- Clamps the lens into a small LED lamp on a microscope and serves as the grip for aiming it.
- All heights are measured up from the lamp's lower face, all distances from its axis.
- Lens: acrylic, with a flange 24 mm across lying between heights 2 and 3.5. The light leaves it 20 mm wide and spreads 15° to each side.
- Housing: an M34 x 1 outside thread from 3.5 to 8, then a shoulder at 9.5, 36 mm across. The lens rests on its end face at 3.5.
- The stand's arm passes behind. At the end of the lamp's swing it is 20.2 mm from the axis at height 8.8 and 19.9 mm at height 9.5.
- Fingers push with about 4 N. It is wiped with 70% ethanol.
- Quantity: 3,000 a year.

This is a threaded ring with a lip, so it is turned from aluminium 6061-T6 and anodised black, which stands up to fingers and wiping.

The lip is 2 mm thick and overlaps the lens flange by (24 - 21.5) / 2 = 1.25 mm all round. Its 21.5 mm opening doesn't clip the light, which is 20 + 2 x 2 x tan 15° = 21.1 mm wide where it leaves the ring.

From the lip's inner face to the ring's upper edge is 7.2 mm, 0.3 mm less than from the lens flange to the housing's shoulder. If the two were equal, the ring could come home on the shoulder before the lip reaches the acrylic. With 0.05 mm either way on the ring's and the housing's turned lengths and 0.1 mm on the moulded flange, the lens could be left 0.05 + 0.05 + 0.1 = 0.2 mm loose. With the ring 0.3 mm shorter the lip always lands first, and 0.1 to 0.5 mm stays open at the shoulder. A 1.5 mm recess behind the lip gives the threading tool room to run out.

The outside is 40 mm, which leaves a 3 mm wall over the thread. The upper corner has a 0.7 mm chamfer: left sharp, it would clear the arm by only 0.03 mm at the end of the swing.

The part in CadQuery (millimetres):

```python
"""Lamp bezel."""

import cadquery as cq

BEZEL_D = 40
BEZEL_H = 9.2  # 0.3 short of the housing's shoulder, so that the lip lands on the lens first
LAMP_THREAD = 34

# half section of (diameter, z) points
section = [
    (21.5, 0),
    (BEZEL_D - 1.4, 0),
    (BEZEL_D, 0.7),
    (BEZEL_D, BEZEL_H - 0.7),
    (BEZEL_D - 1.4, BEZEL_H),
    (LAMP_THREAD, BEZEL_H),
    (LAMP_THREAD, 3.5),
    (LAMP_THREAD + 0.2, 3.5),
    (LAMP_THREAD + 0.2, 2),
    (21.5, 2),
]

bezel = (
    cq.Workplane("XZ")
    .polyline([(d / 2, z) for d, z in section])
    .close()
    .revolve(360, (0, 0, 0), (0, 1, 0))
)

result = bezel
```
